Cooling air in a power supply should pass between the heat sink's fins, but an open lane beside them offers an easier way. A block in that lane is wanted. Sizes in mm: x from the module's centreline, y back from its front, z from its underside.

- The fins end at x 0; the right wall's inner face is at x 47.9.
- The cover's underside is at z 79.5. The block goes in with the cover, lowered from above.
- A transformer below reaches z 53.6.
- A sleeve of leads runs along the wall from x 40.4 and must stay free.
- Free length: y 100 to 139.
- Air pressure up to 100 Pa, air up to 60 °C, mains parts nearby, so it must not feed a flame.
- 20,000 a year.

With 100 Pa on it the block feels under 0.1 N, so soft foam is strong enough, and it does no harm if it touches a winding. A flame-retardant grade is cut on a steel-rule die from 10 mm sheet. The block's top is then a cut edge, which an adhesive backing on the sheet would not cover, so it sticks to the cover by a strip of double-sided tape, 34 x 10, laid on that edge. It needs no bracket or screw.

It is 36 wide, 23 high and 10 thick along the air. Placed from x 2 to 38 it stays 2 clear of the fins and 2.4 clear of the sleeve. Hanging from the cover it reaches down to z 56.5, 2.9 above the transformer. The 10 mm thickness gives about 340 mm² of glued face.

The corners are rounded to 1. A gap of 9.9 remains at the wall, partly filled by the sleeve, and some air will pass there.

CAD program (FreeCAD, mm):

```python
"""Baffle, drawn lying on its front face, with the origin in the middle of that face: x is its width, y its height, z its thickness along the air."""

import FreeCAD as App
import Part
from FreeCAD import Vector

CORNER = 1
BAFFLE = (36, 23, 10)

width, height, thickness = BAFFLE
block = Part.makeBox(width, height, thickness, Vector(-width / 2, -height / 2, 0))
upright = [
    e for e in block.Edges
    if abs(e.Vertexes[0].Z - e.Vertexes[1].Z) > thickness / 2
]
result = block.makeFillet(CORNER, upright)

Part.show(result)
```
